The same gear turns a camera head about its pan axis and about its tilt axis: one on each, so 200 a year.

Put z = 0 in the plane of the worm's axis, which passes 33.05 mm from the wheel's. The worm is steel, one start, right-handed, module 1, with a 16 mm pitch diameter. We need 50:1.

The shaft is 25 mm, with a 3 x 3 x 10 key centred at z = -7.5. A ball bearing's inner ring, 28.8 mm across, touches the wheel at z = -14; its outer ring must stay free. A collar or washer holds the other face at z = 5. A home switch 4.5 mm above that face reads a magnet, 2 mm across and 4 long, at 21.9 mm radius. With x pointing to the worm, the switch stands at x = 15, y = -16, and at mid-range the key lies toward -x. Tilt turns 95° each way from there, and must bring the magnet to the switch.

Torque is 2 N m, 3 at peak, both ways, and the cameras show any play. The worm's bracket shifts in its screw holes, and is set so that the worm runs without play. The gear runs greased in a closed housing.

Fifty teeth of module 1 at the worm's lead angle of 3.6° give a wheel of 52.1 mm outside, which fits the centre distance. Phosphor bronze slides well on a steel worm. The blank is turned and bored, hobbed at the lead angle, then broached for the key.

The teeth are 10 mm wide. At 3 N m they carry 3 / 0.025 = 120 N, and the root sees about 30 MPa.

A hub of 35 mm runs down to the bearing. Its last millimetre is only 28.6 mm across, so it presses on the inner ring and clears the outer one.

A key alone leaves a little play, which would show in the picture. So an M4 set screw in the hub, at z = -9, bears on the key's back. A hole of 2 mm diameter and 2 mm depth in the upper face holds the magnet, inside the tooth roots.

CAD program (CadQuery, mm):

```python
"""Worm wheel."""

import math
import cadquery as cq

MODULE, TEETH, WORM_PD, BACKLASH, PRESSURE_ANGLE = 1, 50, 16, 0.04, 20
WORM_HELIX = math.degrees(math.atan(MODULE / WORM_PD))
GEAR_W = 10
GEAR_HUB = 35
GEAR_NOSE = 14
GEAR_SCREW = -9
GEAR_INDEX = (15, -16)
JOURNAL = 25
SMALL_KEY_W = 3
SMALL_KEY_OVER = 1.4

SMALL_KEY_TO = JOURNAL / 2 + SMALL_KEY_OVER


def involute_gear(phase, z):
    """The outline of the worm wheel at the height z, with a gap at the angle phase."""
    pitch_r = MODULE * TEETH / 2 / math.cos(math.radians(WORM_HELIX))
    base_r, root_r, tip_r = pitch_r * math.cos(math.radians(PRESSURE_ANGLE)), pitch_r - 1.25 * MODULE, pitch_r + MODULE
    involute = lambda r: math.tan(a := math.acos(base_r / r)) - a
    half = lambda r: (math.pi * MODULE - 2 * BACKLASH) / 4 / pitch_r + involute(pitch_r) - involute(r)
    spot = lambda r, a: (r * math.cos(a), r * math.sin(a))
    gear = cq.Workplane("XY", origin=(0, 0, z))
    for k in range(TEETH):
        mid = math.radians(phase) + (k + 0.5) * 2 * math.pi / TEETH
        root = spot(root_r, mid - half(root_r))
        gear = gear.lineTo(*root) if k else gear.moveTo(*root)
        gear = (
            gear.threePointArc(spot(pitch_r, mid - half(pitch_r)), spot(tip_r, mid - half(tip_r)))
            .lineTo(*spot(tip_r, mid + half(tip_r)))
            .threePointArc(spot(pitch_r, mid + half(pitch_r)), spot(root_r, mid + half(root_r)))
        )
    return gear.close().val()


GEAR_HUB_PROFILE = [(0, -GEAR_NOSE), (28.6, -GEAR_NOSE), (28.6, 1 - GEAR_NOSE), (GEAR_HUB, 1 - GEAR_NOSE), (GEAR_HUB, -GEAR_W / 2), (0, -GEAR_W / 2)]


def make_worm_wheel():
    twist = math.degrees(GEAR_W * math.tan(math.radians(WORM_HELIX)) / (MODULE * TEETH / 2))
    low, high = involute_gear(-twist / 2, -GEAR_W / 2), involute_gear(twist / 2, GEAR_W / 2)
    wheel = cq.Workplane(obj=cq.Solid.makeLoft([low, high], True))
    hub = (
        cq.Workplane("XZ")
        .polyline([(d / 2, z) for d, z in GEAR_HUB_PROFILE])
        .close()
        .revolve(360, (0, 0, 0), (0, 1, 0))
    )
    bottom = cq.Workplane("XY", origin=(0, 0, -GEAR_NOSE))
    bore = bottom.circle(JOURNAL / 2).extrude(GEAR_NOSE + GEAR_W)
    keyway = bottom.center(-SMALL_KEY_TO / 2, 0).rect(SMALL_KEY_TO, SMALL_KEY_W).extrude(GEAR_NOSE + GEAR_W)
    set_screw = (
        cq.Workplane("YZ", origin=(-GEAR_HUB / 2, 0, GEAR_SCREW))
        .circle(4 / 2)
        .extrude((GEAR_HUB - JOURNAL) / 2 + 1)
    )
    # a quarter turn from the switch: tilt's home lies at one end of its range
    magnet = (
        cq.Workplane("XY", origin=(-GEAR_INDEX[1], GEAR_INDEX[0], GEAR_W / 2))
        .circle(2 / 2)
        .extrude(-2)
    )
    return wheel.union(hub).cut(bore).cut(keyway).cut(set_screw).cut(magnet)


result = make_worm_wheel()
```
